- Soft edge of a hood over a treat-metering wheel. It holds treats back from the covered pockets, yet must yield when a 13 mm treat stands too high, so that the wheel doesn't jam.
- Datum: wheel axis, and the wheel's top face at z 0.
- The pockets span radii 11 to 29.1 at their mouths. Treats are 6 to 13 mm.
- The hood's roof is 1.8 thick with its underside at z 23.7. It has two slots, each 5 × 3, at radii 14.5 and 24.5.
- Two cheeks, 3 apart, come down from the roof to z 21.5.
- A stirrer sweeps radius 9; the hood's wall begins at radius 28.8.
- It touches food and is washed by hand with the hood. It must go in without glue.
- Two per product: 120,000 a year.

A rigid edge here would shear treats or stall the wheel, so the closing edge is a flap of 3 mm silicone sheet. Its outline is flat, and die-cutting gives it with no mould.

The flap is 18 mm wide, from radius 10.5 to 28.5: nearly the whole pocket, clear of the stirrer and the wall. It ends 0.8 mm above the wheel, far less than the smallest treat.

It hangs free for 20.7 mm below the cheeks. With a modulus of about 3.5 MPa its tip gives way at 3 × 3.5 × 40.5/20.7³ = 0.05 N/mm, so even 10 mm of bending costs the wheel only half a newton.

Two tabs pass through the slots. Their barbs are 6.6 mm wide over a 5 mm slot and taper to 3.4 mm, so they hold once they are through. A barb alone couldn't be pulled through by hand: it fills the slot when only 1.5 mm of its nose is in, 0.3 mm short of the roof's top, and there is nothing to grip. So each nose runs on into a tail 3.4 mm wide and 15 mm long, of which 14.7 mm then stands above the roof. The tail is cut off at the nose once the barb is through.

The model, in FreeCAD:

```python
"""Wiper.

Drawn flat from the middle of its tip, which hangs at radius 19.5 and 0.8 above the wheel: x runs outward, y up.
HOOD_TOP and WIPER_TIP are heights above the table, from which the wheel's top face lies at 125.5.
"""

import FreeCAD as App
import Part
from FreeCAD import Vector

GATE_T = 1.8
HOOD_TOP = 151
WIPER_T = 3
WIPER_HALF = 9
WIPER_TIP = 126.3
WIPER_TABS, WIPER_TAB_W, BARB, BARB_H = (-5, 5), 5, 0.8, 3
TAIL_L = 15  # the tails pull the barbs through the hood, and are then cut off at the noses


def wiper_outline():
    """From the middle of its tip: a flap as wide as a pocket, and barbed tabs that are pulled through the hood by their tails."""
    back, top = HOOD_TOP - GATE_T - WIPER_TIP, HOOD_TOP - WIPER_TIP
    tip = [(WIPER_HALF, back), (WIPER_HALF, 0)]
    tab = [(WIPER_TAB_W / 2, back), (WIPER_TAB_W / 2, top), (WIPER_TAB_W / 2 + BARB, top), (WIPER_TAB_W / 2 - BARB, top + BARB_H), (WIPER_TAB_W / 2 - BARB, top + BARB_H + TAIL_L)]
    tab = [(-x, y) for x, y in tab] + tab[::-1]
    return (tip + [(-x, y) for x, y in tip[::-1]] + [(middle + x, y) for middle in WIPER_TABS for x, y in tab])[::-1]


points = [Vector(x, y, 0) for x, y in wiper_outline()]
profile = Part.Face(Part.makePolygon(points + points[:1]))

result = profile.extrude(Vector(0, 0, WIPER_T))
Part.show(result)
```
